Two charging contacts sit in the metal rear hatch of a serving robot and must not touch it. This part carries them from inside. Origin: midway between the contacts, on the hatch's inner face.

- Contacts: pads 20 across and 5 thick, each with an M5 stud 20 long pointing inward, at 42 to the left and right. They carry 5 A at 29.2 V.
- Each pad stands in a 26 mm hole of the hatch, which is 1.5 thick. It must end proud of the hatch's outside.
- The hatch has two 3.4 mm holes for M3, 20 to the left and right.
- Frame flanges begin 62 to each side.
- The nuts and ring terminals on the studs come behind the part.

The dock pushes on the pads several times a day, and the hatch gets wiped with a wet cloth. We build 200 robots a year with one each.

It has to insulate, stay flat under clamped studs and shrug off a wet cloth. Acetal does all three and mills cleanly from bar, so 200 a year need no mould.

The block is 116 × 32 × 6 mm with 4 mm corners. It covers both 26 mm hatch holes with a 3 mm lap at top, bottom and ends, and stays 4 mm clear of the frame flanges.

The pads rest on its front face, in line with the hatch's inner side. Their 5 mm thickness then leaves them 5 − 1.5 = 3.5 mm proud outside, with 3 mm of air round each pad.

The stud holes are 5.5 mm at ±42. Two 3.4 mm holes at ±20 take the M3 screws, between the pads, so no metal screw touches a live part. When the dock pushes, the pads press the block inward, and these screws hold it to the hatch.

The part in CadQuery (millimetres):

```python
"""Contact block. Insulates the dock contacts from the hatch."""

import cadquery as cq

CLEAR = {3: 3.4, 4: 4.5, 5: 5.5, 6: 6.6, 8: 8.4}
CONTACT_Y = 42
BLOCK_SIZE, BLOCK_R, BLOCK_SCREW_Y = (116, 32, 6), 4, 20
SIDES = (1, -1)

result = (
    cq.Workplane("XY")
    .box(*BLOCK_SIZE, centered=(True, True, False))
    .translate((0, 0, -BLOCK_SIZE[2]))
    .edges("|Z")
    .fillet(BLOCK_R)
    .faces(">Z")
    .workplane(origin=(0, 0, 0))
    .pushPoints([(s * CONTACT_Y, 0) for s in SIDES])
    .hole(CLEAR[5])
    .pushPoints([(s * BLOCK_SCREW_Y, 0) for s in SIDES])
    .hole(CLEAR[3])
)
```
